Please design the gripping surface for the palm of a robot hand that holds objects of up to 5 kg against it with its fingers. We build 400 hands a year.

It lies in a recess with a flat floor, 0.9 mm deep where the palm is flat, that crosses the joint between two aluminium palm shells. The palm rounds off toward its sides, so the recess grows shallower there. The recess is a polygon with rounded corners. With x across the palm and z toward the fingers, its corners are (-29, 124.5) R8, (-31.5, 86.5) R11, (11.5, 85) R14, (13, 54.5) R10, (35, 54.5) R11.5, (34.8, 124) R11 and (-6, 139) R28, in mm. At its edges near (-30.6, 100) and (35, 66) it has no wall at all.

Five flush screw heads sit in the recess floor, and service staff must be able to reach them. Expect oily hands and tools, indoors. Objects should meet this surface before they meet the metal.

Grip and oil together point to NBR rubber, pressed in a simple two-part mould. The back is flat and nothing is undercut, so the mould opens straight.

The pad is 1.6 mm thick. Where the recess is 0.9 mm deep it stands 0.7 mm proud, and more toward the sides, so an object touches rubber first. Its outline is 0.3 mm inside the recess all round, which gives 0.6 mm of play. A rubber moulding 81 mm long commonly varies by about 0.5 mm either way: with a gap of 0.1 mm, the longest would be 0.3 mm too long for the recess and could buckle. A 1.2 mm chamfer on the exposed edge gives a sliding object less to catch and peel. At the sides, where the recess has no wall, the 0.4 mm of square edge below the chamfer still stands bare; a 0.6 mm chamfer would leave 1.0 mm.

Curved grooves, up to 0.6 mm wide and 0.4 mm deep, cross the face every 1.5 mm. They leave ribs that can yield to an uneven surface, over 1.2 mm of solid rubber. The grooves run as rounded chevrons, so the ribs resist sliding in more than one direction.

Transfer tape holds the pad across both shells. It peels off to uncover the five screws.

CAD program (CadQuery, mm):

```python
"""Palm pad."""

import math
import cadquery as cq

PALM_PAD = [(-29, 124.5, 8), (-31.5, 86.5, 11), (11.5, 85, 14), (13, 54.5, 10), (35, 54.5, 11.5), (34.8, 124, 11), (-6, 139, 28)]
PAD_SEAT, PAD_FACE = -23.3, -24.9
GROOVE_DEPTH = 0.4


def outline(work, *corners):
    """Draws a closed polygon of (u, v) or (u, v, corner radius) on a workplane."""
    points = [cq.Vector(*c[:2]) for c in corners]
    for k, (p, c) in enumerate(zip(points, corners)):
        r = c[2] if len(c) > 2 else 0
        start = p
        if r:
            a = (points[k - 1] - p).normalized()
            b = (points[(k + 1) % len(points)] - p).normalized()
            half = a.getAngle(b) / 2
            start = p + a * (r / math.tan(half))
            middle = p + (a + b).normalized() * (r / math.sin(half) - r)
            end = p + b * (r / math.tan(half))
        work = work.lineTo(start.x, start.y) if k else work.moveTo(start.x, start.y)
        if r:
            work = work.threePointArc((middle.x, middle.y), (end.x, end.y))
    return work.close()


def groove(work, z):
    r = 12 + max(z - 90, 0) / 3
    return outline(work, (-40, z - 18), (-5, z, r), (42, z - 18), (42, z - 17.4), (-5, z + 0.6, r), (-40, z - 17.4))


pad = (
    outline(cq.Workplane("XZ", origin=(0, PAD_SEAT, 0)), *PALM_PAD)
    .offset2D(-0.3)  # the longest moulding still drops into the recess
    .extrude(PAD_SEAT - PAD_FACE)
    .faces("<Y")
    .edges()
    .chamfer(1.2)  # leaves little square edge where the recess has no wall
)

grooves = cq.Workplane("XZ", origin=(0, PAD_FACE + GROOVE_DEPTH, 0))
for k in range(47):
    grooves = groove(grooves, 68 + 1.5 * k)

result = pad.cut(grooves.extrude(GROOVE_DEPTH))
```
